- Upper ring of a toy gyroscope's round head; 50,000 a year. Datum: head axis, top of the deck below.
- Outside: sphere of 37.5 mm radius, centred 10 mm down.
- Stands on a ring at 5.0 mm, bore 65.8 mm.
- Three 2.2 mm pan-head screws pass through the deck and clamp it down, radius 26.8 mm, at 18, 121 and 214 degrees; PH1 blade up to 5 mm, from above.
- Rotor bearing on the axis: eyelet 2.7 × 3 mm, rim seated at 13.0 mm.
- Steadies two pin tips: 2.4 mm at radius 14.55, 247.3 degrees, height 10.8; 3.0 mm at 15.3, 316 degrees, height 12.9. On the first turns a gear, its top at 7.9 mm; on the second the cord's pinion, 14.5 mm across, its top at 11.6 mm.
- Toothed cord, pulled at 50 N: 3.5 mm high from 8.1 mm up, 20.3 to 24.85 mm from the axis, square to 316 degrees. A 0.9 mm rebate in its upper outer edge must allow one way in only.
- A cap sits at 13.0 mm, held by two twisting hooks at radius 20, 2 mm wide. Each is 42 degrees long and locks by a turn of 33 degrees clockwise, seen from above; their detents then lie at 0 and 180 degrees.

Nearly everything here hangs from one flat roof, 1.2 mm thick at the cap's seat, so I mould the shell in ABS with the roof as its backbone and a 1.5 mm dome wall.

The cord runs between two guides under the roof. The inner one is open for 7.2 mm to each side of the middle, where the pinion meets the teeth. A small key runs in the rebate, so a cord from the wrong side is stopped. The mouths in the wall are open at the top, which lets them draw without slides; the cap closes them.

The screws sit at the bottom of deep wells, 4.5 mm wide at the seat. A well that flared all round would break through the dome's edge, so each flares only toward the axis, to about 6.1 mm, and a thick blade goes in at a slight lean. Webs tie the wells to the wall. The eyelet presses into a 2.68 mm bore, and slots and detent holes in the roof take the hooks.

The model, in CadQuery:

```python
"""Shell. Heights count from the head's underside; the brief's datum, the top of the deck, lies at z = 15.4."""

import math
import cadquery as cq

WALL = 1.5
THIN = 1.2  # ribs, bosses and small shells
FINE = 0.6  # draft of ribs, bosses and bores
SHUT_OFF = 3  # draft where the halves of a mould meet
PLAY = 0.2  # across a running or slip fit
SEATED = 0.02
GAP = 0.1  # between faces that pass each other
UNDER_CATCH = 0.15  # left under a hook, lug or barb
LEAD = 0.3  # lead-in chamfer
GROOVE_DEPTH = 0.3
CLEAR = 2.4
EYELET_D = 2.7
EYELET_L = 3
APART = 0.05  # added to the centres of the fine gears; their long teeth keep a contact ratio of 1.2 with all play taken up
PINION = (0.5, 10, 0.3, 1)
STEP_WHEEL, STEP_PINION, RATCHET = (0.5, 48, -0.3, 1.15), (0.6, 18, 0.2, 1), (0.6, 38, -0.2, 1.1)
CORD_PINION = (1.25, 9, 0.5, 0.8)  # a pull of 50 N bends no tooth from here to the rotor by more than 27 MPa


def pitch_r(gear):
    return gear[0] * gear[1] / 2


def lean(height, angle):
    return abs(height) * math.tan(math.radians(angle))


def polar(r, angle):
    return r * math.cos(math.radians(angle)), r * math.sin(math.radians(angle))


def apex(a, b, span):
    """The angle between sides a and b of a triangle."""
    return math.degrees(math.acos((a * a + b * b - span * span) / (2 * a * b)))


HEAD_R = 35
BELT_Z, TOP_Z = 20.4, 28.4
DOME_R = 37.5
DOME_Z = 5.4
LIP_H = 1.2
BELT_BORE = 32.9
TRAIN = 316  # direction of the cord pinion; the cord passes square to it
STEP_R = pitch_r(PINION) + pitch_r(STEP_WHEEL) + APART
CLUTCH_R = 15.3
STEP_ANGLE = TRAIN - apex(STEP_R, CLUTCH_R, pitch_r(STEP_PINION) + pitch_r(RATCHET) + APART)
STEP_AT, CLUTCH_AT = polar(STEP_R, STEP_ANGLE), polar(CLUTCH_R, TRAIN)
POST_R = 26.8
POST_ANGLES = [TRAIN + 62, TRAIN + 165, TRAIN - 102]
POSTS = [polar(POST_R, a) for a in POST_ANGLES]
WELL_D, WELL_BORE, WELL_FLARE = 6.8, 4.5, 3.5  # at the screw's seat; the last is the lean of a well toward the head's axis
DECK_TOP = 15.4
ROOF_Z = 27.2
STEP_PIN = 2.6
STEP_TOP = 23.3
CLUTCH_PIN = 3.2
CORD_Z = 23.5
CORD_LINE = CLUTCH_R + pitch_r(CORD_PINION) + CORD_PINION[0] * CORD_PINION[2]
CORD_T = 3.5
CORD_BACK = 3.3
CORD_KEY = 0.9
CHANNEL = (CORD_LINE - CORD_PINION[0] - UNDER_CATCH, CORD_LINE + CORD_BACK + GAP)
CORD_MARK = [(18.8, 25.3), (15.8, 26), (16.8, 28)]  # an arrow beside the cord's way in, on the side of its teeth
SILL_Z = 23.4
GUIDE_Z = 23.9
MOUTH = 13.5
GUIDE_GAP = 7.2
HOOK_R = 20
HOOK_W = 2
HOOK_FOOT, HOOK_LEG, CAP_TWIST = (-6, 26), 10, 33  # its arcs in degrees, from the detent
RIDGE_H, RIDGE_TOP, RIDGE_ON, RIDGE_OFF = 0.6, 0.4, 30, 45  # its detent, with the slopes to lock and to open: 7 N at the cap's rim
BEARING_D = 5.4


def about_z(body, angle):
    return body.rotate((0, 0, 0), (0, 0, 1), angle)


def turned(*points, at=(0, 0)):
    """Revolves an outline of (radius, z) about the vertical through a point."""
    return cq.Workplane("XZ", origin=(*at, 0)).polyline(points).close().revolve(360, (0, 0, 0), (0, 1, 0))


def peg(d, z0, z1, at=(0, 0)):
    """A round boss of diameter d at its root z0."""
    return turned((0, z0), (d / 2, z0), (d / 2 - lean(z1 - z0, FINE), z1), (0, z1), at=at)


def bore(d, z0, z1, draft=FINE, at=(0, 0)):
    """A hole with its mouth at z0, of diameter d at its end z1."""
    r, way = d / 2 + lean(z1 - z0, draft), math.copysign(1, z1 - z0)
    return turned((0, z0), (r + LEAD, z0), (r, z0 + way * LEAD), (d / 2, z1), (0, z1), at=at)


def strip(x, y, z0, z1, angle, draft=0):
    """A bar turned about Z by angle, narrowing from z0 down to z1."""
    plane = cq.Plane((0, 0, z0), (*polar(1, angle), 0), (0, 0, -1))
    return (
        cq.Workplane(plane)
        .moveTo(sum(x) / 2, -sum(y) / 2)
        .rect(abs(x[1] - x[0]), abs(y[1] - y[0]))
        .extrude(z0 - z1, taper=draft)
    )


def both(half):
    return -half, half


def on_dome(z, r=DOME_R):
    return math.sqrt(r * r - (z - DOME_Z) ** 2), z


def ball(r):
    return cq.Workplane("XY", origin=(0, 0, DOME_Z)).sphere(r)


HOOK_STOP = polar(HOOK_R, HOOK_FOOT[1])[1]


def hook_slot():
    """The way in for a hook of the cap; its end is the twist lock's stop."""
    r0, r1 = HOOK_R - HOOK_W / 2 - GAP, HOOK_R + HOOK_W / 2 + GAP
    stop, end = HOOK_STOP - GAP, HOOK_FOOT[1] + HOOK_LEG + CAP_TWIST + 1
    middle = (HOOK_FOOT[1] + end) / 2
    return (
        cq.Workplane("XY", origin=(0, 0, ROOF_Z))
        .moveTo(math.sqrt(r0 * r0 - stop * stop), stop)
        .threePointArc(polar(r0, middle), polar(r0, end))
        .lineTo(*polar(r1, end))
        .threePointArc(polar(r1, middle), (math.sqrt(r1 * r1 - stop * stop), stop))
        .close()
        .extrude(TOP_Z - ROOF_Z)
    )


def screw_well(d, z0, z1):
    """The wells flare inward only: each takes a PH1 driver with a blade of 4 to 5, and its mouth stays under the cap"""
    rings = []
    for z in (z0, z1):
        rise = z - DECK_TOP - WALL
        flare, draft = (math.copysign(lean(rise, angle), rise) for angle in (WELL_FLARE, FINE))
        rings.append(cq.Wire.makeCircle(d / 2 + flare + draft, cq.Vector(POST_R - flare, 0, z), cq.Vector(0, 0, 1)))
    return cq.Workplane(obj=cq.Solid.makeLoft(rings, True))


inner, lip_r = DOME_R - WALL, BELT_BORE - GAP

# Guides on both sides of the cord, open where the pinion meets it
ribs = strip((CHANNEL[1], CHANNEL[1] + THIN + 0.2), both(HEAD_R), ROOF_Z + GAP, GUIDE_Z, TRAIN, FINE)
for way in (-1, 1):
    ribs = ribs.union(
        strip((CHANNEL[0] - THIN - 0.2, CHANNEL[0]), (way * GUIDE_GAP, way * HEAD_R), ROOF_Z + GAP, GUIDE_Z, TRAIN, FINE)
    )
# A key runs in the cord's rebate, so the cord goes in only at the mouth from which a pull drives
ribs = ribs.union(
    strip((CHANNEL[1] - CORD_KEY + GAP, CHANNEL[1] + LEAD), both(MOUTH), ROOF_Z + GAP, CORD_Z + CORD_T - CORD_KEY + GAP, TRAIN)
)
# Webs from the screw wells to the wall
for angle in POST_ANGLES:
    ribs = ribs.union(strip((POST_R, HEAD_R), both(THIN), ROOF_Z + GAP, BELT_Z + GAP, angle, FINE))
ribs = ribs.intersect(ball(DOME_R - WALL / 2))

shell = (
    cq.Workplane("XZ")
    .moveTo(0, TOP_Z)
    .lineTo(*on_dome(TOP_Z))
    .threePointArc(on_dome(CORD_Z), on_dome(BELT_Z))
    .lineTo(lip_r, BELT_Z)
    .lineTo(lip_r, BELT_Z - LIP_H + LEAD + GAP)
    .lineTo(lip_r - LEAD, BELT_Z - LIP_H + GAP)
    .lineTo(lip_r - THIN, BELT_Z - LIP_H + GAP)
    .lineTo(*on_dome(SILL_Z - 0.4, inner))
    .threePointArc(on_dome(GUIDE_Z + 1, inner), on_dome(ROOF_Z, inner))
    .lineTo(0, ROOF_Z)
    .close()
    .revolve(360, (0, 0, 0), (0, 1, 0))
    .union(ribs)
)

# The two slots where the cord passes the shell
for way in (-1, 1):
    shell = shell.cut(
        strip((CHANNEL[0] - LEAD, CHANNEL[1] + LEAD), (way * MOUTH, way * HEAD_R), TOP_Z + GAP, SILL_Z, TRAIN, SHUT_OFF)
    )
cord_mark = cq.Workplane("XY", origin=(0, 0, BELT_Z)).polyline(CORD_MARK).close().extrude(TOP_Z - BELT_Z)
shell = shell.cut(about_z(cord_mark, TRAIN).cut(ball(DOME_R - GROOVE_DEPTH)))

# Wells for the screws, the upper bearing and the tips of the deck's pins
for angle in POST_ANGLES:
    shell = shell.union(about_z(screw_well(WELL_D, DECK_TOP, ROOF_Z), angle))
for angle in POST_ANGLES:
    shell = shell.cut(about_z(screw_well(WELL_BORE, DECK_TOP + WALL, TOP_Z), angle))
shell = shell.cut(cq.Workplane("XY", origin=(0, 0, DECK_TOP)).pushPoints(POSTS).circle(CLEAR / 2).extrude(WALL))
shell = (
    shell.union(peg(BEARING_D, ROOF_Z, TOP_Z - EYELET_L))
    .cut(bore(EYELET_D - SEATED, TOP_Z, TOP_Z - EYELET_L, 0))
    .union(peg(STEP_PIN + 2 * THIN, ROOF_Z, STEP_TOP + PLAY, at=STEP_AT))
    .cut(bore(STEP_PIN - GAP, STEP_TOP + PLAY, ROOF_Z, at=STEP_AT))
    .cut(bore(CLUTCH_PIN - 0.05, ROOF_Z, TOP_Z, 0, at=CLUTCH_AT))
)

# Slots for the cap's hooks, and a hole for each detent
ridge = (-RIDGE_TOP / 2 - lean(RIDGE_H, 90 - RIDGE_ON), RIDGE_TOP / 2 + lean(RIDGE_H - GAP, 90 - RIDGE_OFF))
detent = cq.Workplane("XY", origin=(HOOK_R, ridge[0], ROOF_Z)).box(
    HOOK_W + 2 * LEAD, ridge[1] - ridge[0], TOP_Z - ROOF_Z, centered=(True, False, False)
)
for angle in (0, 180):
    shell = shell.cut(about_z(hook_slot(), angle)).cut(about_z(detent, angle))

result = shell
```
